A rice transplanter carries trays of seedlings on a rack at each side, and every rack stands on two arms that reach out from the chassis. Measured from the chassis rail's outer side, the rack's 8 mm foot plate is held by two upright M10 x 80 bolts, at 245 and 335 mm; each runs in a welded steel sleeve of 16 mm outside diameter, with a lock nut below. The arm is welded to the rail, which is 80 mm high, and its top lies level with the rail's. On the two front arms the end of a bumper tube is also welded to the top, 120 mm out, and on one of them a sensor's plate to the front side, 155 mm out. With jolts it takes 0.9 kN downward, acting 450 mm out, in mud and rain. 800 are needed a year.

This is a cantilever with a 0.9 x 450 = 405 N m moment at the weld. A hollow section sawn square does it with no tooling: 60 x 40 x 3 mm in S235, standing on edge. With its rounded corners its section modulus is about 8,700 mm3, so the root sees some 47 MPa.

The 60 mm height also suits the bolts: 80 less the 8 mm plate leaves 12 mm for the lock nut. It fits on the side of the 80 mm rail with room for a weld below.

Two 16.2 mm holes pass through top and bottom for the sleeves, which keep the bolts from crushing the tube. They are drilled in a jig so that the rack's four bolts line up. At the inner hole the moment has fallen to 185 N m, or about 31 MPa on the reduced section. The arm is 360 mm long, which leaves 25 mm beyond the outer bolt.

CAD program (build123d, mm):

```python
"""Rack arm. x is up; z runs outward from the chassis rail's outer side."""

from functools import cache, wraps
from build123d import *

RAIL_Y = 310
RAIL_W = 40
RACK_BOLT_Y = (575, 665)
STEEL = "mild steel S235"
BLACK = "#2a2c30 paint"
FORE, AFT, LEFT, RIGHT, UP, DOWN = (Vector(v) for v in ((1, 0, 0), (-1, 0, 0), (0, 1, 0), (0, -1, 0), (0, 0, 1), (0, 0, -1)))
ON_BASE = (Align.CENTER, Align.CENTER, Align.MIN)
pieces = {}


def listed(shape, name, **entry):
    """Enters a piece in the parts list."""
    shape.label = name
    pieces[name] = entry
    return shape


def piece(**entry):
    def enter(make):
        key = make.__name__.removeprefix("make_")
        folder = {} if "bought" in entry else {"folder": key}
        return cache(wraps(make)(lambda: listed(make(), key.replace("_", " ").capitalize(), **folder, **entry)))
    return enter


def made(material, finish, **more):
    return piece(material=material, finish=finish, **more)


def frame(origin, z=UP, x=None):
    x = x or (FORE if abs(Vector(z).normalized().X) < 0.9 else LEFT)
    return Location(Plane(Vector(origin), x_dir=x, z_dir=z))


def drill(d, points, along, depth):
    with Locations(*[frame(p, along) for p in points]):
        Cylinder(d / 2, depth, align=ON_BASE, mode=Mode.SUBTRACT)


def box_tube(w, h, wall, length):
    """Hollow section along z, w in x and h in y."""
    with BuildPart() as tube:
        with BuildSketch():
            RectangleRounded(w, h, 1.5 * wall)
            RectangleRounded(w - 2 * wall, h - 2 * wall, 0.5 * wall, mode=Mode.SUBTRACT)
        extrude(amount=length)
    return tube.part


def drilled(shape, d, points, along, depth):
    with BuildPart() as part:
        add(shape)
        drill(d, points, along, depth)
    part.part.bending = getattr(shape, "bending", None)
    return part.part


SLEEVE = (11, 16)  # tube that a bolt clamps through


@made(STEEL, BLACK)
def make_rack_arm():
    start = RAIL_Y + RAIL_W / 2
    return drilled(box_tube(60, 40, 3, RACK_BOLT_Y[1] + 25 - start), SLEEVE[1] + 0.2, [(-40, 0, y - start) for y in RACK_BOLT_Y], FORE, 80)


result = make_rack_arm()
```
